The nose closes a reel-carrying tube and holds its retaining stop and sensors. z runs forward from its rear face, x across, y up.
- Tube: 133 mm outside, 118 bore, ending at z 48; four M8 countersunk screws at z 34, 45 degrees off the vertical. Ball cups at 45 and 135 degrees reach to 50 mm from the axis, up to z 18.
- Stop pin: 24 mm, vertical, at z 28, through the underside. Its 20 mm spring ends 50 mm above the axis.
- Crank, behind: bush 18 × 12 at (27, 17), M6 keeper at (22, 36). Its 8 mm pin swings 20 degrees up and down on a 32 mm radius, and reaches z 24.
- Camera: 44 × 16, central in front, two M3 at x ±16; M10 × 0.75 socket behind, at (16.5, −8.5).
- Sensor: 58 long, at (36, −13); M18 × 1 on its front 20 mm, 15 mm in diameter behind.
- A braking reel pushes the pin with 0.9 kN.
- Cores slide over it. 150 a year.

Nearly everything here is a bore, so I turn the body from 6061-T6 and mill it from both faces, and from the side for the pin's bore, the screws' threads and the flats. The load is modest for four M8 screws. Hard anodising gives cores and the steel pin a surface that wears slowly.

The spigot is 117.9 mm, a close fit in the tube. The cap in front has the tube's 133 mm, with a 6 mm bevel that leads a core on. Two flats, 49 mm from the axis and 20 mm long, clear the last ball cups.

The pin's bore runs up from below, past the centre. It ends in the drill's cone, which seats the 20 mm spring, so no plug is needed. The bore's front edge is at z 40 and the camera's pocket ends at z 42, which leaves a 2 mm wall.

A slot of 12 × 33 mm, 22 mm deep, lets the crank's pin into that bore. It travels 2 × 32 × sin 20° = 22 mm, and with its own 8 mm it needs 30.

The part in OpenSCAD (millimetres):

```openscad
// Nose.

$fn = 96;
eps = 0.01;

LEAD_IN = 0.5;  // chamfer at the mouth of the bush's bore
PITCH = [[3, 0.5], [4, 0.7], [5, 0.8], [6, 1], [8, 1.25], [10, 1.5], [12, 1.75]];  // ISO coarse threads
SHOULDER_THREAD = 13;  // depth of the M6 thread for an ISO 7379 shoulder screw
FLANGE_FRONT = 63;
FLANGE_SOCKET = 16;
TUBE_D = 133;  // cold-drawn tube
TUBE_WALL = 8;
TUBE_X = [FLANGE_FRONT - FLANGE_SOCKET, 768];
TUBE_SEAT = TUBE_D - 2 * TUBE_WALL + 1;
BALL_DEEP = 14.5;
BALL_SEAT_R = TUBE_D / 2 - 2;
NOSE_X = 720;
NOSE_TIP = 778;
NOSE_BEVEL = 6;
NOSE_L = NOSE_TIP - NOSE_X;
NOSE_SPIGOT = TUBE_SEAT - 0.1;
NOSE_FLAT = BALL_SEAT_R - BALL_DEEP - 1;  // two flats clear the last balls' cups
NOSE_FLAT_L = 20;
NOSE_CAP_Z = TUBE_X[1] - NOSE_X;
NOSE_THREAD = 16;
NOSE_SCREW_X = 754;
NOSE_SCREW_ANGLES = [45, 135, 225, 315];
CAMERA_D = 44;
CAMERA_L = 16;
CAMERA_SCREWS = [[-16, 0], [16, 0]];
CAMERA_WAY = [16.5, -8.5];
CAMERA_WAY_D = 6;
RANGER_AT = [36, -13];
RANGER_D = 18;
RANGER_THREAD = 22;
M8_SOCKET_D = 10;
M8_SOCKET_PITCH = 0.75;
M8_SOCKET_L = 12;
STOP_X = 748;
STOP_D = 24;
STOP_BORE_END = 50;
SHAFT_AT = [27, 17];
CRANK = 32;
CRANK_HUB = 30;
STOP_SWING = 40;
STOP_WANDER = CRANK * (1 - cos(STOP_SWING / 2));
STOP_SLOT_X = SHAFT_AT[0] - CRANK + STOP_WANDER / 2;
NOSE_SLOT = 12;
NOSE_SLOT_L = 33;
NOSE_SLOT_DEEP = 22;
BUSH_D = 18;
BUSH_L = 12;
KEEPER_REACH = CRANK_HUB / 2 + 4.5;
KEEPER_ANGLE = 105;
KEEPER_AT = SHAFT_AT + KEEPER_REACH * [cos(KEEPER_ANGLE), sin(KEEPER_ANGLE)];
SPRING_D = 20;
STOP_BORE_L = NOSE_SPIGOT / 2 + STOP_BORE_END - (STOP_D - SPRING_D) / 2 / tan(59);  // the spring seats in the drill's cone

spigot = NOSE_SPIGOT / 2;
rim = TUBE_D / 2;
floor_z = NOSE_L - CAMERA_L;

// Revolves a profile of [radius, z] about the z axis.
module turned(profile) {
    rotate_extrude() polygon(profile);
}

// A round hole along z, from z0 to z1.
module hole(d, z0, z1, at = [0, 0]) {
    translate([at[0], at[1], z0]) cylinder(d = d, h = z1 - z0);
}

// A tapped hole that runs along +z from its mouth; the drill goes three pitches deeper.
module blind_thread(d, depth, pitch = undef) {
    p = is_undef(pitch) ? lookup(d, PITCH) : pitch;
    core = round((d - p + 0.01) * 10) / 20;
    end = depth + 3 * p;
    turned([[0, -1], [d / 2, -1], [d / 2, depth], [core, depth], [core, end], [0, end + core / tan(59)]]);
}

// Chamfers the mouth of a bore that opens downward at z = 0.
module lead_in(d) {
    translate([0, 0, -eps])
        cylinder(r1 = d / 2 + LEAD_IN + eps, r2 = d / 2, h = LEAD_IN + eps);
}

// A slot along y, centred on the origin.
module slot(length, width) {
    hull()
        for (y = [-1, 1] * (length - width) / 2)
            translate([0, y]) circle(d = width);
}

// Puts children on a round face, with +z looking in toward the axis and +x up.
module radial(z, angle, radius) {
    translate([radius * cos(angle), radius * sin(angle), z])
        rotate([0, -90, angle])
            children();
}

difference() {
    turned([
        [0, 0], [spigot - 1, 0], [spigot, 1], [spigot, NOSE_CAP_Z], [rim, NOSE_CAP_Z],
        [rim, NOSE_L - NOSE_BEVEL], [rim - NOSE_BEVEL, NOSE_L], [0, NOSE_L]
    ], $fn = 288);

    for (angle = [45, 135])
        radial(0, angle, spigot)
            translate([-1, -rim, -1])
                cube([NOSE_FLAT_L + 1, 2 * rim, spigot - NOSE_FLAT + 1]);

    hole(CAMERA_D + 0.4, floor_z, NOSE_L + eps, $fn = 192);
    for (at = CAMERA_SCREWS)
        translate([at[0], at[1], floor_z]) rotate([180, 0, 0]) blind_thread(3, 8);
    hole(CAMERA_WAY_D, -eps, floor_z + eps, CAMERA_WAY);
    translate(CAMERA_WAY) blind_thread(M8_SOCKET_D, M8_SOCKET_L + 1, M8_SOCKET_PITCH);

    hole(RANGER_D - 1, -eps, NOSE_L + eps, RANGER_AT);
    hole(RANGER_D, NOSE_L - RANGER_THREAD, NOSE_L + eps, RANGER_AT);  // M18 x 1

    hole(BUSH_D, -eps, BUSH_L, SHAFT_AT);
    translate(SHAFT_AT) lead_in(BUSH_D);
    translate(KEEPER_AT) blind_thread(6, SHOULDER_THREAD);

    // for the crank pin
    translate([STOP_SLOT_X, SHAFT_AT[1], -eps])
        linear_extrude(NOSE_SLOT_DEEP + eps) slot(NOSE_SLOT_L, NOSE_SLOT);

    radial(STOP_X - NOSE_X, 270, spigot)
        turned([
            [0, -1], [STOP_D / 2, -1], [STOP_D / 2, STOP_BORE_L],
            [0, STOP_BORE_L + STOP_D / 2 / tan(59)]
        ]);

    for (angle = NOSE_SCREW_ANGLES)
        radial(NOSE_SCREW_X - NOSE_X, angle, spigot) blind_thread(8, NOSE_THREAD);
}
```
